A gas spring helps a robot's shoulder lift. Each end of the spring has an eye with a roller bearing, and this part carries that bearing on the casting beside it.

Distances are from the casting's machined face:

- Casting: blind bore 55 H7, 61 deep, with an M12 thread in the middle of its floor.
- Bearing: 45 bore, 75 outside, 40 wide; its middle lies 37 in front of the face. Its inner ring may be touched up to a diameter of 54.6.
- The eye is 66 wide, centred on the bearing, and must not rub on the casting. Between the bearing and the casting its hole is 66 in diameter, and must not rub on the part.
- A loose disc in front, held by one long M12 screw into the casting's thread, must clamp the inner ring.
- Force: up to 36 kN square to the axis, always pushing, while its direction swings with the arm.
- No rocking or fretting is allowed in the casting over the arm's life.

Needed: 3,000 a year, two per robot.

A 36 kN force that swings would work any sliding fit loose, so the pin is shrunk in: 0.08 mm oversize on 55, over 60 mm of length.

Bending is 36 kN × 37 mm = 1,330 N m at the casting's face. With the screw hole taken off, that gives about 82 MPa, and about the same at the root of the 45 mm journal. 42CrMo4 carries this easily, and its journal can be hardened under the bearing. The pin is turned, and ground on shank and journal.

A 62 mm collar stops the pin on the casting's face. It steps down to 54, so it touches only the inner ring, and holds the bearing 17 mm out; the eye then clears the casting by 4 mm, and its 66 mm hole clears the collar by 2 mm all round. The journal ends 0.5 mm short of the ring's front face, so the disc clamps the ring and not the pin. A 13.5 mm hole right through takes the M12 screw.

The part in CadQuery (millimetres):

```python
"""Pivot pin."""

import cadquery as cq

SEAT_FIT = 0.01
CLEARANCE = {3: 3.4, 4: 4.5, 5: 5.5, 6: 6.6, 8: 9, 10: 11, 12: 13.5, 16: 17.5, 20: 22}
PIN_D, PIN_SEAT, PIN_DEPTH, PIN_COLLAR, PIN_END, SHRINK_FIT = 45, 55, 60, 17, 57, 0.08

pin = (
    cq.Workplane("XY", origin=(0, 0, -PIN_DEPTH))
    .circle((PIN_SEAT + SHRINK_FIT) / 2)
    .extrude(PIN_DEPTH)
    .faces(">Z").workplane()
    .circle(62 / 2)
    .extrude(PIN_COLLAR - 3)
    .faces(">Z").workplane()
    .circle(54 / 2)
    .extrude(3)
    .faces(">Z").workplane()
    .circle((PIN_D + SEAT_FIT) / 2)
    .extrude(PIN_END - 0.5 - PIN_COLLAR)  # the keeper nips the bearing's ring
    .faces("<Z or >Z").edges()
    .chamfer(1)
    .faces(">Z").workplane()
    .hole(CLEARANCE[12])
)

result = pin
```
